Servo leads in a robot hand pass through a metal plate on their way to the circuit board. This part lines the opening and grips the leads, so that a tug doesn't reach the plugs.

- Opening: a slot with round ends, 20 × 5 mm overall, in aluminium 3 mm thick.
- Leads: up to four, each 1.3 mm across, with PTFE insulation. In one of the two parts, the fourth is a touch sensor's lead of 0.7 mm, sleeved where it is gripped.
- Each lead already has a plug, up to 5.4 × 2.6 mm, on its end. The plugs go through the open slot first; the part must then go round the leads.
- It is fitted and removed by hand from one side, without glue or tools.
- Dry air, up to 40 °C.
- Two in each hand, 100 a year.

A part that is pushed in by hand and holds itself must be soft, so it is silicone, pressed in a simple two-part mould.

The body fills the 20 × 5 mm slot through its 3 mm. On the near side a rim stands out 0.8 mm all round and stops it. On the far side a bead stands out 0.4 mm. Its flanks taper by 30°, so it squeezes through the slot and then snaps behind the edge. The same softness lets the bead be stripped out of the mould without a slide.

Four 1 mm holes stand 4.4 mm apart, which leaves 3.4 mm of rubber between them. Since the plugs are already on, each hole is slit to the edge with a knife and slipped over its lead. Once in the slot, the plate's edge holds the slits shut.

The holes are smaller than the leads because 1.3 mm holes wouldn't grip: the body is no larger than the slot, and PTFE is slippery, so a tug would still reach the plugs. At 1 mm, each lead spreads the rubber by 0.3 mm, and the plate keeps it pressed against the lead: four in a row want 4 × 0.3 = 1.2 mm more length than the slot has.

CAD program (FreeCAD, mm):

```python
"""Lead grommet. Snaps into a window of the frame and grips the leads; its rim lies on z = 0."""

import math

import FreeCAD as App
import Part
from FreeCAD import Vector

FRAME_T = 3
LEAD_WINDOW = (20, 5)
GROMMET_HOLES, GROMMET_RIM, GROMMET_BEAD, GROMMET_LIP = (-6.6, -2.2, 2.2, 6.6), 0.8, 0.4, 0.8
SERVO_LEAD_D, LEAD_SQUEEZE = 1.3, 0.3  # the holes are this much smaller than the leads, and so grip them

radius = LEAD_WINDOW[1] / 2
end_x = LEAD_WINDOW[0] / 2 - radius  # centre of the round ends
bottom = -FRAME_T - GROMMET_LIP

# Half of the cross-section, as (y, z)
outline = [
    (0, GROMMET_LIP),
    (radius + GROMMET_RIM, GROMMET_LIP),
    (radius + GROMMET_RIM, 0),
    (radius, 0),
    (radius, -FRAME_T),
    (radius + GROMMET_BEAD, -FRAME_T),
    (radius + GROMMET_BEAD - GROMMET_LIP * math.tan(math.radians(30)), bottom),
    (0, bottom),
]
points = [Vector(-end_x, y, z) for y, z in outline]
section = Part.Face(Part.makePolygon(points + points[:1]))

# Straight middle and round ends
half = section.extrude(Vector(2 * end_x, 0, 0))
other_half = half.mirror(Vector(0, 0, 0), Vector(0, 1, 0))
left_end = section.revolve(Vector(-end_x, 0, 0), Vector(0, 0, 1), 180)
right_end = left_end.mirror(Vector(0, 0, 0), Vector(1, 0, 0))
grommet = half.multiFuse([other_half, left_end, right_end]).removeSplitter()

for x in GROMMET_HOLES:  # each is slit to the edge with a knife to take its lead
    hole = Part.makeCylinder((SERVO_LEAD_D - LEAD_SQUEEZE) / 2, 4 * FRAME_T, Vector(x, 0, -2 * FRAME_T))
    grommet = grommet.cut(hole)

result = grommet
Part.show(result)
```
